Please design the main half of a two-part piston for a 40 mm air cylinder. Datum: its lower face.

- A two-way seal, 40 × 31 × 3 mm, runs in the bore; a separate guide ring keeps the metal off the wall.
- A countersunk M8 bolt, head 17.92 mm across, comes from below and pulls the rod on. A 10 × 1.5 mm O-ring must seal it.
- The rod's 12 mm spigot comes down to 8.5 mm above the datum.
- A brittle ring magnet, 34 × 26 × 3 mm, sits on top. A holder above it is clamped against this part by the bolt, and must not squeeze the magnet.
- At rest the piston lies on a bumper 32 mm across. A 2.5 mm air drilling in the bore wall is centred 1 mm above the datum and has to stay open.

Thrust reaches 1,257 N at 1.0 MPa. Keep it short, because its length adds to the cylinder. 3,000 a year.

Turned 6061-T6 keeps the moving mass low. The rod's seat, the hub and the seal groove are cut in one chucking, so seal and rod run on one axis.

The body is 39.6 mm across, 0.2 mm clear of the bore all round, and 8 mm thick. Its lowest 2 mm are turned down to 36 mm, which leaves a ring-shaped space in front of the air drilling. The seal groove is 3.3 mm wide, centred 5 mm up.

A 25.8 mm hub centres the magnet and rises 3.2 mm. The holder bears on the hub, so the 3 mm magnet keeps 0.2 mm of play. A bore in the hub takes the spigot and ends 0.5 mm below it, so the spigot cannot bottom before the stack is tight.

Below, the countersink sinks the bolt head 0.2 mm. A 12.7 mm pocket within it forms a three-cornered groove with the head, which squeezes the O-ring.

The part in CadQuery (millimetres):

```python
"""Piston."""

import cadquery as cq

BORE = 40  # H8, honed to Ra 0.2 under its hard coat
EDGE = 0.3  # broken edges and lead-ins of holes
PISTON_D = 39.6
PISTON_T = 8
RELIEF_D = 36  # keeps the air drilling open while the piston lies on its bumper
PISTON_RELIEF = 2
PISTON_SEAL_BORE = 31
PISTON_GROOVE_W = 3.3
PISTON_SEAL_AT = 5
MAGNET_BORE = 26
MAGNET_T = 3
MAGNET_PLAY = 0.2
HUB_D, HUB_H = MAGNET_BORE - MAGNET_PLAY, MAGNET_T + MAGNET_PLAY
BOLT_HEAD_D, BOLT_HOLE_D = 17.92, 8.4  # ISO 10642
BOLT_SUNK = 0.2
GASKET_SEAT_D, GASKET_SEAT_DEPTH = 12.7, 4.9  # makes a three-cornered groove with the head of the bolt
SPIGOT_D = 12


def ring_cut(inner_d, outer_d, z, width):
    """The ring that cuts a groove that begins at z."""
    return cq.Workplane("XY", origin=(0, 0, z)).circle(outer_d / 2).circle(inner_d / 2).extrude(width)


piston = (
    cq.Workplane("XY", origin=(0, 0, PISTON_RELIEF))
    .circle(PISTON_D / 2)
    .extrude(PISTON_T - PISTON_RELIEF)
    .faces("<Z")
    .edges()
    .chamfer(EDGE)
    .faces("<Z")
    .workplane()
    .circle(RELIEF_D / 2)
    .extrude(PISTON_RELIEF)
    .faces("<Z")
    .edges()
    .chamfer(EDGE)
    .faces(">Z")
    .workplane()
    .circle(HUB_D / 2)
    .extrude(HUB_H)
    .faces(">Z")
    .edges()
    .chamfer(EDGE)
)
piston = piston.cut(ring_cut(PISTON_SEAL_BORE, BORE, PISTON_SEAL_AT - PISTON_GROOVE_W / 2, PISTON_GROOVE_W))

result = (
    piston.faces(">Z")
    .workplane()
    .cskHole(SPIGOT_D, SPIGOT_D + 2 * EDGE, 90, depth=HUB_H)
    .faces("<Z")
    .workplane()
    .cskHole(BOLT_HOLE_D, BOLT_HEAD_D + 2 * BOLT_SUNK, 90)
    .faces("<Z")
    .workplane()
    .hole(GASKET_SEAT_D, GASKET_SEAT_DEPTH)
)
```
